Design the crosspiece on which the picking head of a tabletop rover travels sideways. Datum: x from the machine's centre, y aft, z up (mm).

- It spans two sheet walls with inner faces at x ±72.5, and is held at each end by two M2 screws along x, at y 212, z 114.5 and 122.5.
- A profile rail 7 wide and 115 long seats on its front at y 210.5, centred on x 14.75, z 117. The M2 screws used are at x -37.75, -7.75, 37.25 and 67.25.
- A 14-tooth pinion of module 0.8, axis at z 132.4, drives along it from x -23 to 67. Its teeth occupy y 209.5 to 213.
- The rail's carriage, 22.5 long, must stop with its centre at x -29.
- Loads: 5.6 N along x; 8 N vertically at y 159, or 4.2 N aft at z 4.
- Rail and teeth must be parallel without adjustment.
- Ten a year.

Parallel rail and teeth without adjustment means putting both in the same piece. I saw it from 6061 flat bar, 4 by 16 mm and 145 mm long, then machine both features into it.

The rail lies in a groove 0.5 mm deep and 7.05 mm wide, which sets its line. The rack is cut in the top edge with its pitch line at z 126.7. That leaves the pinion 0.1 mm more than the nominal centre distance, so it cannot bind. There are 41 tooth gaps, at least two beyond the pinion's axis at either end.

Strength is no issue: 4.2 N some 115 mm below the bar twists it with about 480 N mm, under 10 MPa.

All threads are M2, tapped in the bar, so there are no nuts. One more, at x -42, takes a cap screw whose head stops the carriage. The lower end threads pass 0.5 mm behind the rail groove, so those screws must be tightened lightly.

The model, in FreeCAD:

```python
"""Beam. A bar with the cross rail's groove in its face, and the rack in its top edge."""

import math
import FreeCAD as App
import Part
from FreeCAD import Vector

CAP_HEAD = 3.8
MODULE = 0.8
BACKLASH = 0.1
RAIL_W = 7
RAIL_PITCH = 15
CARRIAGE_L = 22.5
CARRIAGE_H = 8
SHEET = 1.5
SIDE_X = 74
GROOVE = 0.5
GROOVE_PLAY = 0.05
BEAM_T, BEAM_ZS, BEAM_SCREW_ZS, BEAM_TAP_L = 4, (111.5, 127.5), (114.5, 122.5), 5
CROSS_RAIL_Z, CROSS_RAIL_L, CROSS_CARRIAGE_X, CROSS_MOTOR_X, CROSS_STOP_Z, CROSS_LEFT = 117, 115, 10, 16, 123, -39
CROSS_RACK = (-18, 22)
SLIDE_Y = 199.5
SLIDE_T = 3.5
SLIDE_WING = 21.5
SLIDE_BACK = SLIDE_Y + SLIDE_T
BEAM_X = SIDE_X - SHEET
BEAM_Y = SLIDE_BACK + CARRIAGE_H - 2 * GROOVE  # its front face
BEAM_SCREW_Y = BEAM_Y + BEAM_T / 2
CROSS = (CROSS_LEFT, BEAM_X - SLIDE_WING)
CROSS_RAIL_X = CROSS_CARRIAGE_X + CROSS[1] + (CARRIAGE_L - CROSS_RAIL_L) / 2
CROSS_STOP_X = CROSS_CARRIAGE_X + CROSS[0] - (CARRIAGE_L + CAP_HEAD) / 2
RACK_PITCH = math.pi * MODULE
CROSS_RACK_Z = BEAM_ZS[1] - MODULE
X, Y = Vector(1, 0, 0), Vector(0, 1, 0)


def tan(degrees):
    return math.tan(math.radians(degrees))


def block(xs, ys, zs):
    """A rib, pad or pocket between three pairs of coordinates."""
    return Part.makeBox(*(b - a for a, b in (xs, ys, zs)), Vector(xs[0], ys[0], zs[0]))


def boss(starts, way, d, length):
    """Round bosses or holes from each start along way."""
    return [Part.makeCylinder(d / 2, length, Vector(*start), way) for start in starts]


def rail_holes(length):
    spaces = (length - 10) // RAIL_PITCH
    return [(k - spaces / 2) * RAIL_PITCH for k in range(spaces + 1)]


def rack_gaps(ends):
    return [k * RACK_PITCH for k in range(ends[0], ends[1] + 1)]


def rack_teeth(ends, origin):
    """The gaps of a rack along x with its teeth toward +z; the origin is a gap on the pitch line."""
    half = (RACK_PITCH / 2 + BACKLASH) / 2
    gaps = []
    for x in rack_gaps(ends):
        points = [origin + Vector(x + hand * (half + z * tan(20)), 0, z) for hand, z in ((1, -1.25 * MODULE), (1, MODULE), (-1, MODULE), (-1, -1.25 * MODULE))]
        gaps.append(Part.Face(Part.makePolygon(points + points[:1])))
    return gaps


CROSS_RAIL_SCREWS = [(CROSS_RAIL_X + s * u, CROSS_RAIL_Z) for s in (1, -1) for u in rail_holes(CROSS_RAIL_L)[:3:2]]

groove = (RAIL_W + GROOVE_PLAY) / 2
beam = block((-BEAM_X, BEAM_X), (BEAM_Y, BEAM_Y + BEAM_T), BEAM_ZS)
beam = beam.cut(block((-BEAM_X, BEAM_X), (BEAM_Y, BEAM_Y + GROOVE), (CROSS_RAIL_Z - groove, CROSS_RAIL_Z + groove)))
beam = beam.cut([gap.extrude(Y * BEAM_T) for gap in rack_teeth(CROSS_RACK, Vector(CROSS_MOTOR_X, BEAM_Y, CROSS_RACK_Z))])
holes = boss([(x, BEAM_Y, z) for x, z in CROSS_RAIL_SCREWS + [(CROSS_STOP_X, CROSS_STOP_Z)]], Y, 2, BEAM_T)  # M2
for s in (1, -1):
    holes += boss([(s * BEAM_X, BEAM_SCREW_Y, z) for z in BEAM_SCREW_ZS], X * -s, 2, BEAM_TAP_L)

result = beam.cut(holes)
Part.show(result)
```
